- Carries one motor of a four-rotor aircraft; 2,000 a year, at low cost.
- Datum: aircraft centre in plan, mm. Motor axis at (251, 214); the arm leaves it at 35° to the x axis.
- Motor: four M4 on a 30 circle, at 45° to the arm's line, with a 10 mm hole in the middle for a push-in foot.
- Root: clamped between two flat plates, whose edge lies 246 from the motor axis. M4 screws at (47.8, 61.3), (38.1, 75.3) and (12, 48); M3 at (32, 37).
- An M3 screw at (15.25, 15.25) stays in place when the arm is pulled out.
- The other arms mirror this one about x = 0 and y = 0; none may cross those planes.
- Thrust: 45 N upward. The propeller, 203 in radius, blows down on the arm.
- Three 3.5 mm wires lie on top.
- Conductive dust is not allowed in the shop.

A flat arm can be turned over to fit the mirrored corners, so one shape does for all four. It is routed from 10 mm phenolic laminate, which is cheap and gives no conductive dust.

From the motor pad to 165 mm out the arm is only 18 to 21 mm wide, to block little air yet leave a flat for the wires. From there it widens, to 29 mm at the clamp. The weakest section is at the two outer screws, where 21.7 mm is left between and beside the holes: 45 × 254 / (21.7 × 10² / 6) = 32 MPa, about a third of the laminate's strength. Stiffness is the price: the motor end rises about 15 mm at full thrust.

The root stops 0.05 mm short of both middle planes, so neighbouring roots all but touch. A 4.2 mm notch, open toward the aircraft's centre, lets the arm slide out past the screw that stays.

The part in build123d (millimetres):

```python
"""Arm. One piece for all four corners: two lie the other way up.

Drawn as the rear left arm, the one at (251, 214), but with its origin on the motor axis at half thickness:
x (s) runs toward the root, y (v) across, toward the plane y = 0 of the aircraft, and z up.
"""

import math
from build123d import *

MOTOR_X, MOTOR_Y = 251, 214  # a wide X, 660 on the diagonal
ARM_ANGLE = 35
ARM_T = 10
M3_CLEAR = 3.2
M4_CLEAR = 4.3
STACK_PITCH = 30.5  # the usual square of flight stacks and transmitters
MIDDLE_POST = (32, 37)
MOTOR_PCD, PAD_BORE = 30, 10
PAD_EDGE = [(30, 9, 12), (14, 18, 6), (0, 14.5, 10), (-15, 18, 6), (-23, 6, 8), (-38, -1, 3), (-37, -9, 3), (-22, -12, 8), (-14, -18, 6), (0, -14.5, 10), (14, -18, 6), (30, -9, 12)]
BEAM_EDGE = [(165, 10.5, 60), (195, 13.5, 60)]  # s, half width, radius
LOBE_S, LOBE_HALF = 246, 14.5  # where the clamp ends
ROOT_GAP = 0.05  # each root stands off both middle planes by this
ROOT_EDGE = [(14, 56, 10), (ROOT_GAP, 56, 1), (ROOT_GAP, 10, 1), (10, ROOT_GAP, 1), (30, ROOT_GAP, 1), (31, 17, 12), (39, 34, 20)]  # in the aircraft's plan
ROOT_NOTCH = 4.2  # open toward the middle, so that an arm draws out past its stack screw
OUTER_BOLT, INNER_BOLT = (254, 8.5), (12, 48)  # s and v; x and y


def sin(angle):
    return math.sin(math.radians(angle))


def cos(angle):
    return math.cos(math.radians(angle))


def arm_to_plan(s, v):
    """A point of the rear left arm in the aircraft's plan."""
    return MOTOR_X - s * cos(ARM_ANGLE) + v * sin(ARM_ANGLE), MOTOR_Y - s * sin(ARM_ANGLE) - v * cos(ARM_ANGLE)


def plan_to_arm(x, y):
    return (MOTOR_X - x) * cos(ARM_ANGLE) + (MOTOR_Y - y) * sin(ARM_ANGLE), (x - MOTOR_X) * sin(ARM_ANGLE) - (y - MOTOR_Y) * cos(ARM_ANGLE)


OUTER_BOLTS = [arm_to_plan(OUTER_BOLT[0], way * OUTER_BOLT[1]) for way in (1, -1)]
ARM_BOLTS = [*OUTER_BOLTS, INNER_BOLT]
STACK_BOLT = (STACK_PITCH / 2, STACK_PITCH / 2)


def outline(corners):
    """A face through corners (x, y, radius)."""
    points, edges, ends = [Vector(x, y) for x, y, _ in corners], [], []
    for before, at, after, (_, _, radius) in zip(points[-1:] + points, points, points[1:] + points, corners):
        a, b = (before - at).normalized(), (after - at).normalized()
        half = math.acos(a.dot(b)) / 2
        ends.append((at + a * radius / math.tan(half), at + b * radius / math.tan(half)))
        if radius:
            edges.append(Edge.make_three_point_arc(ends[-1][0], at + (a + b).normalized() * (radius / math.sin(half) - radius), ends[-1][1]))
    face = Face(Wire(edges + [Edge.make_line(p[1], q[0]) for p, q in zip(ends, ends[1:] + ends)]))
    return face if face.normal_at().Z > 0 else -face


with BuildPart() as arm:
    with BuildSketch():
        add(outline([*PAD_EDGE, *[(s, -v, r) for s, v, r in BEAM_EDGE], (LOBE_S, -LOBE_HALF, 0), *[(*plan_to_arm(x, y), r) for x, y, r in ROOT_EDGE],
                     (LOBE_S, LOBE_HALF, 30), *reversed(BEAM_EDGE)]))
        Circle(PAD_BORE / 2, mode=Mode.SUBTRACT)
        with PolarLocations(MOTOR_PCD / 2, 4, 45), Locations((0, 0)):
            Circle(M4_CLEAR / 2, mode=Mode.SUBTRACT)
        with Locations(*[plan_to_arm(*p) for p in ARM_BOLTS]):
            Circle(M4_CLEAR / 2, mode=Mode.SUBTRACT)
        with Locations(plan_to_arm(*MIDDLE_POST)):
            Circle(M3_CLEAR / 2, mode=Mode.SUBTRACT)
        SlotCenterPoint(plan_to_arm(0, 0), plan_to_arm(*STACK_BOLT), ROOT_NOTCH, mode=Mode.SUBTRACT)
    extrude(amount=ARM_T / 2, both=True)

result = arm.part
```
